This is the base of a push-along toy truck, 200,000 a year, used in sand and damp; x runs back from the front axle, y from the centre line, z up from the floor. It carries 2.5 mm axles at x = 0, 46.5 and 71.5, z = 10.75, between hubs whose inner ends are at y = ±17.4; a hinge pin at x = 70, z = 16.2, 3 mm thick with a 2.3 mm end at +y; an interior on z = 22.5 with 2.4 mm pegs at x = -8.5, y = ±9; and a 0.61 mm cab shell, standing at z = 22.5 (back face x = 16, tabs 5 wide at y = ±8) and z = 17.5 (y = ±25.2, tabs at x = -17 to -13). The tipping bed's 0.91 mm cheeks, outer faces y = ±13.2, rest on z = 22.5 from x = 22 to 46.5, with 50 N at the front, and then pass down to the pin, stopping at x = 74.4 with 209 N; add a front bumper and keep 6 mm clear below.

I fold one strip of 0.91 mm DC01 into an inverted channel 34 mm wide, which leaves each hub 0.4 mm of float. A progressive die suits the volume, and every fold has the same 1 mm inside radius.

The sides reach down to z = 7 only round the front axle and all along from the middle one to the rear one, leaving 2.3 mm of steel under each 2.9 mm hole. Between the front and middle axles they are 4.5 mm deep. There, 50 N at x = 22 gives 580 N mm, or about 58 MPa.

Two outriggers fold out at z = 17.5 for the cab's skirts, each notched for a tab with 0.1 mm of play at either end. Left square, their four outer corners, 1.9 mm outside the bumper, could cut a child, as could the rear fold's two lower corners, so I round all six to 1 mm. The deck has 1.1 mm wide slots for the back tabs, and two long slots for the bed's cheeks. Those end at x = 74.4 and form the stop. The front end folds down and wraps round as the bumper, 46.6 mm wide. Paint keeps the damp off until the axles and the bed's cheeks, with sand between, rub it away; there the bare steel will rust.

The model, in CadQuery:

```python
"""Chassis. An inverted channel whose sides carry the axles and whose front end is the bumper."""

from math import radians, tan
import cadquery as cq

SKIN = 0.61
PLATE = 0.91
BEND_R = 1  # inside radius of the folds
SAFE_R = 1  # the outriggers' outer corners and the rear fold's lower ones, which a child's hand can meet
SLIP = 0.1  # play of pegs and tabs in their seats
AXLES_X = (0, 46.5, 71.5)
TYRE_R = 10.75
AXLE_HOLE = 2.9
DECK_Z, FRAME_HALF, FRAME_FRONT, FRAME_END = 22.5, 17, -24.5, 78
SIDE_Z, KEEL_Z, KEEL_X, KEEL_RUN = 18, 7, 33.5, 10
BUMPER_Z, BUMPER_H, BUMPER_HALF, BUMPER_WRAP, BUMPER_R = 14, 5, 23.3, 3.5, 1
HANGER_HALF = 4.5  # the front axle's ears
SKIRT_Z, NOSE_Z, SILL_Z, ROOF_Z = 17.5, 25, 40.5, 57.5
BACK_X, BACK_LEAN, BACK_TOP_LEAN = 14.8, 4.5, 12
CAB_ROWS = [(13, 25.3), (NOSE_Z, 25), (27.5, 24.3), (35.5, 24), (36.7, 23.5), (SILL_Z, 23.2), (ROOF_Z, 21.9)]  # height, half width
SKIRT_TAB_X = (-17, -13)
BACK_TAB_Y = 8
BACK_TAB_W = 5
TAB_R = 0.4
OUTRIGGER_Z = SKIRT_Z - PLATE  # underside of the chassis' outriggers: the skirt stands on them and its tabs hook under them
PEG_X = -8.5
PEG_Y = 9
PEG_D = 2.4
HINGE_X = 70
HINGE_Z = 16.2
RAIL_HALF = 13.2
EAR_X = 48
SLOT_END = 74.4
SIDE_PLAY = 0.35
PIN_D = 3
TENON_D = 2.3
RIVET_PLAY = 0.15
FOLD = PLATE + BEND_R  # outside radius of the folds


def slope(angle):
    return tan(radians(angle))


def back_x(z):
    return BACK_X - (max(z, NOSE_Z) - SILL_Z) * slope(BACK_LEAN if z < SILL_Z else BACK_TOP_LEAN)


def box_corners(u0, u1, v0, v1, r=0):
    return [(u0, v0, r), (u1, v0, r), (u1, v1, r), (u0, v1, r)]


def prism(corners, plane, start, length):
    """An outline through corners (u, v) or (u, v, radius), drawn out along the plane's normal."""
    points = [c[:2] for c in corners]
    sketch = cq.Sketch().polygon(points + points[:1])
    for u, v, *r in corners:
        if any(r):
            sketch = sketch.vertices(cq.selectors.NearestToPointSelector((u, v, 0))).fillet(r[0]).reset()
    return cq.Workplane(plane).workplane(offset=start).placeSketch(sketch).extrude(length)


def cab_half(z):
    """Half the cab's width at a height."""
    (z0, y0), (z1, y1) = next(pair for pair in zip(CAB_ROWS, CAB_ROWS[1:]) if z <= pair[1][0])
    return y0 + (y1 - y0) * (z - z0) / (z1 - z0)


SKIRT_Y = cab_half(SKIRT_Z)
PEGS = [(PEG_X, -PEG_Y), (PEG_X, PEG_Y)]
SIDE_X = (FRAME_FRONT + BUMPER_WRAP + 1.5, FRAME_END - FOLD)  # length of the side folds; the outriggers begin behind the bumper's wings
OUTRIGGER_END = SKIRT_TAB_X[1] + 2.5
NOTCH_X, NOTCH_Y = (SKIRT_TAB_X[0] - SLIP, SKIRT_TAB_X[1] + SLIP), SKIRT_Y - SKIN - TAB_R  # in each outrigger, for the skirt's tab
WEB_TOP = DECK_Z - FOLD - 0.4  # where a side's flat begins
END_HALF = FRAME_HALF - FOLD - 1  # half the width of the front and rear folds
FRAME_EDGE = [(OUTRIGGER_END, SIDE_Z + 1.2, 0.5), (OUTRIGGER_END + 1.5, SIDE_Z + 1.2, 0.5), (-HANGER_HALF, KEEL_Z, 2), (HANGER_HALF, KEEL_Z, 2), (KEEL_RUN, SIDE_Z, 2),
              (KEEL_X, SIDE_Z, 1), (KEEL_X + KEEL_RUN, KEEL_Z, 2), (FRAME_END - 2.5, KEEL_Z, 2), (FRAME_END - 1, SIDE_Z, 0.4), (FRAME_END, SIDE_Z, 0.4),
              (FRAME_END, WEB_TOP, 0.4), (SIDE_X[1], WEB_TOP, 0)]
FRAME_HOLES = [*[(x, TYRE_R, AXLE_HOLE, s) for x in AXLES_X for s in (-1, 1)],  # x, z, diameter, side
               (HINGE_X, HINGE_Z, PIN_D + RIVET_PLAY, -1), (HINGE_X, HINGE_Z, TENON_D + RIVET_PLAY, 1)]
DECK_SLOTS = [  # for the cab's tabs and the bed's cheeks
    box_corners(back_x(DECK_Z) - SKIN - TAB_R, back_x(DECK_Z) + SLIP, BACK_TAB_Y - BACK_TAB_W / 2 - 0.5, BACK_TAB_Y + BACK_TAB_W / 2 + 0.5, 0.4),
    box_corners(EAR_X - 1.5, SLOT_END, RAIL_HALF - PLATE - SIDE_PLAY - 0.2, RAIL_HALF + SIDE_PLAY, 0.4)]

top, side = DECK_Z - PLATE / 2, FRAME_HALF - PLATE / 2
inner, under = FRAME_HALF - PLATE, DECK_Z - PLATE  # inside faces of the side and the deck

# one half: deck and side fold
chassis = prism([(0, DECK_Z), (FRAME_HALF, DECK_Z, FOLD), (FRAME_HALF, WEB_TOP),
                 (inner, WEB_TOP), (inner, under, BEND_R), (0, under)], "YZ", SIDE_X[0], SIDE_X[1] - SIDE_X[0])

# side web
root = OUTRIGGER_Z + FOLD + 0.1
web = [(SIDE_X[0], WEB_TOP), (SIDE_X[0], root), (OUTRIGGER_END, root), *FRAME_EDGE]
chassis = chassis.union(prism(web, "XZ", -FRAME_HALF, PLATE))

# outrigger, notched for the skirt's tab
outrigger = prism([(inner, root), (inner, OUTRIGGER_Z, FOLD), (SKIRT_Y, OUTRIGGER_Z),
                   (SKIRT_Y, SKIRT_Z), (FRAME_HALF, SKIRT_Z, BEND_R), (FRAME_HALF, root)], "YZ", SIDE_X[0], OUTRIGGER_END - SIDE_X[0])
notch = prism(box_corners(*NOTCH_X, NOTCH_Y, 30, 0.3), "XY", OUTRIGGER_Z, PLATE)
chassis = chassis.union(outrigger.faces(">Y").edges("|Z").fillet(SAFE_R).cut(notch))

# front and rear folds
front, end = FRAME_FRONT + PLATE, FRAME_END - PLATE
rear_corner = cq.selectors.NearestToPointSelector((FRAME_END - PLATE / 2, END_HALF, SIDE_Z))
chassis = chassis.union(prism([(FRAME_FRONT, BUMPER_Z + 1), (FRAME_FRONT, DECK_Z, FOLD), (FRAME_END, DECK_Z, FOLD), (FRAME_END, SIDE_Z),
                               (end, SIDE_Z), (end, under, BEND_R), (front, under, BEND_R), (front, BUMPER_Z + 1)], "XZ", 0, -END_HALF).edges(rear_corner).fillet(SAFE_R))

# bumper
wing = FRAME_FRONT + BUMPER_WRAP
bumper = prism([(FRAME_FRONT, 0), (FRAME_FRONT, BUMPER_HALF, FOLD), (wing, BUMPER_HALF),
                (wing, BUMPER_HALF - PLATE), (front, BUMPER_HALF - PLATE, BEND_R), (front, 0)], "XY", BUMPER_Z, BUMPER_H)
chassis = chassis.union(bumper.faces(">X").edges("|Y").fillet(BUMPER_R))

for slot in DECK_SLOTS:
    chassis = chassis.cut(prism(slot, "XY", under, PLATE))

chassis = chassis.mirror("XZ", union=True)

for x, z, d, s in FRAME_HOLES:
    chassis = chassis.cut(cq.Workplane("XZ", origin=(x, s * side, z)).circle(d / 2).extrude(PLATE, both=True))
chassis = chassis.cut(
    cq.Workplane("XY", origin=(0, 0, top)).pushPoints(PEGS).circle((PEG_D + SLIP) / 2).extrude(PLATE, both=True))

result = chassis
```
